- Cross shaft of a toy truck: takes the drive from a crown gear to a pinion on each side, and carries two swinging wheel arms on its ends.
- Datum: the truck's middle plane; sizes hold on both sides unless noted.
- Crown gear, one side only: bore 2.46 mm, from 2.7 to 6.0 mm, pressed on.
- Bearings in a plastic case: bore 2.65 mm, from 12.1 to 14.9 mm.
- Pinions: bore 1.96 mm, chamfered 0.3 mm at 45 degrees, from 15.05 to 19.5 mm, pressed on from the ends to a definite depth.
- Arm bosses turn on the ends: bore 2.15 mm, from 19.7 to 22.5 mm. A wheel passes at 24.0 mm.
- A hand push puts 28 N across each end, at 21.1 mm. Torque reaches 16 mN m.
- Salt water may reach it.
- Needed: 100,000 a year.

Bending decides this part, not torque. The 28 N acts 5.75 mm outside the step to the thinner end: 161 N mm on a 2 mm diameter is 205 MPa. That rules out plastic and suits drawn steel. Torque adds only about 10 MPa.

C10C wire is cut and formed cold, which wastes almost nothing at this quantity. Knurls are rolled afterwards where gears press on, and nickel plating resists the salt.

The middle is 2.5 mm across, for the crown and the case bearings. Each end is 2 mm across over about 7 mm. The crown therefore slides freely over the end, and each pinion's chamfer stops on the cone between the two diameters, which sets its depth without a gauge. The length is 45 mm, so the tips fill the arm bosses and stay 1.5 mm clear of the wheels. Both ends are chamfered to start the presses.

The model, in CadQuery:

```python
"""Axle, along z from one end; the truck's middle plane lies at z = 22.5."""

import cadquery as cq

GAP = 0.15  # between faces that slide
LEAD = 0.3  # chamfer of a pinion's bore, which stops on the cone
SPIGOT_END = 14.9
ARM_GEAR_AT = SPIGOT_END + GAP
SHAFT_D = 2
AXLE_D = 2.5
AXLE_L = 45

seat_l = AXLE_L / 2 - ARM_GEAR_AT

r, end = AXLE_D / 2, SHAFT_D / 2
half = [
    (0, 0),
    (0.8 * end, 0),
    (end, 0.2 * end),
    (end, seat_l - LEAD),
    (r, seat_l - LEAD + r - end),
]

result = (
    cq.Workplane("XZ")
    .polyline(half + [(x, AXLE_L - z) for x, z in half[::-1]])
    .close()
    .revolve(360, (0, 0, 0), (0, 1, 0))
)
```
